After a trip, the operator pushes the circuit breaker's handle past OFF to latch it again. The pin we need here does the pushing. It crosses between the two legs of the handle's yoke and presses on the edge of a 2 mm thick cradle at mid-span. It also limits the handle's swing by meeting the edges of two side plates just inside the legs. Those edges and the cradle's are placed for a 4 mm diameter.

The yoke's legs are 1.5 mm thick and 28.8 mm apart inside. One has a 4.1 mm hole, the other a 3.1 mm hole. The pin goes in from one side once the yoke is in place, must stay for life, and must not draw the legs together. The case walls are 33.7 mm apart.

A hand may press with 50 N at 63.8 mm from the yoke's axis. At the end of the reset the pin pushes the cradle 25.7 mm from that axis, so it takes 50 × 63.8/25.7 = 124 N. Expect 10,000 operations and 100,000 pins a year.

This is a long shouldered rivet, cold headed from C10C wire and zinc plated. The steel stays soft enough to rivet in place.

The 4 mm body passes through the larger hole and ends in a shoulder against the far leg. Only a 3 mm neck goes through that leg. The riveting force then runs into the shoulder and the leg is clamped against it, so the legs keep their 28.8 mm.

With 124 N at mid-span and 30.3 mm between the middles of the legs, the moment is 124 × 30.3/4 = 939 N mm. That is 149 N/mm² in the 4 mm body; a plain 3 mm pin would see 354 N/mm².

The heads are 6 mm wide on the body and 4.5 mm on the neck. Both are only 0.6 mm thick, which makes the pin 33.0 mm long overall and leaves about 0.35 mm to each case wall.

The part in FreeCAD (millimetres):

```python
"""Reset pin. Its shoulder bears the riveting, so that the yoke's legs stay apart."""

import FreeCAD as App
import Part
from FreeCAD import Vector

SIDES = (-1, 1)
STEEL_T = 1.5
PIN_D = 4
NECK_D = 3
HEAD_SPREAD = 1.5
HEAD_H = 0.6
YOKE_Y = 14.4


def rod(point, d, length, y=0):
    """A cylinder along y through (x, z)."""
    x, z = point
    return Part.makeCylinder(d / 2, length, Vector(x, y - length / 2, z), Vector(0, 1, 0))


pin = rod((0, 0), NECK_D, 2 * (YOKE_Y + STEEL_T))
pin = pin.fuse(rod((0, 0), PIN_D, 2 * YOKE_Y + STEEL_T, STEEL_T / 2))
for side, d in zip(SIDES, (NECK_D, PIN_D)):
    pin = pin.fuse(rod((0, 0), HEAD_SPREAD * d, HEAD_H, side * (YOKE_Y + STEEL_T + HEAD_H / 2)))

result = pin.removeSplitter()
Part.show(result)
```
